Each ground wheel of a tracked mower turns on two 6204 bearings, and something must keep their inner rings apart. The rings have a 20 mm bore and are 28.6 mm across. They slide on a fixed axle of 19.98 mm. The outer rings sit against shoulders in the wheel that are 24 mm apart; the bore between the shoulders is 41 mm.

The axle's M10 bolts clamp the stack from both ends, and in the worst case all 25 kN pass through this part. It doesn't turn, but it lives near mud and water. There are six wheels on a machine and 300 machines a year, so 1,800 pieces.

Length is what matters here. If the piece is shorter than the 24 mm between the shoulders, the clamped rings are drawn together and the balls are loaded sideways. I make it a plain sleeve, 24 +0.1/0 mm long, measured after plating, and turned from cold-drawn C45 bar so that both ends are faced square. A bare 24 mm isn't enough: the usual ±0.2 mm would let the piece come out 0.2 mm short. The wheel counts as much: under the same ±0.2 mm its shoulders could stand 24.2 mm apart, and a 24 mm sleeve would still be too short. I ask the wheel's designer for 24 0/-0.1 mm between them. The sleeve is then 0 to 0.2 mm longer than the gap, which does no harm, as the second bearing is pressed in only until its inner ring meets the sleeve.

The outside is 26 mm, which stays within the 28.6 mm inner rings and so never touches a seal. The bore of 20.5 mm slides freely over the axle. Edges are chamfered by 0.5 mm, inside and out, so that no burr holds the rings off.

That leaves the sleeve a flat face from 21.5 to 25 mm. The bearing's inner rings are rounded at the bore, though, by 1 to 1.5 mm, so their own flat begins at 22 to 23 mm. At worst they touch from 23 to 25 mm, or on 75 mm2. Under 25 kN that sees 332 MPa, above the 235 MPa of S235: its ends could yield, and the piece would get shorter. Hence the cold-drawn C45, which has at least 410 MPa at this size. Zinc plating keeps rust off.

The part in build123d (millimetres):

```python
"""Bearing spacer, turned from cold-drawn C45 and zinc-plated."""

from build123d import *

WHEEL_HUB_W = 52
BEARING_W = 14
SPACER_BORE = 20.5
AXLE_COLLAR_D = 26


def turned(profile):
    """A solid of revolution about z from (radius, z) corners."""
    return Solid.revolve(Face(Wire.make_polygon([(r, 0, z) for r, z in profile])), 360, Axis.Z)


def sleeve_profile(bore, d, length, edge=0.5):
    return [(bore / 2 + edge, 0), (d / 2 - edge, 0), (d / 2, edge), (d / 2, length - edge), (d / 2 - edge, length), (bore / 2 + edge, length), (bore / 2, length - edge), (bore / 2, edge)]


SPACER_L = WHEEL_HUB_W - 2 * BEARING_W  # +0.1/0, measured after plating
bore = SPACER_BORE
d = AXLE_COLLAR_D
length = SPACER_L
edge = 0.5

with BuildPart() as part:
    add(turned(sleeve_profile(bore, d, length, edge)))

result = part.part
```
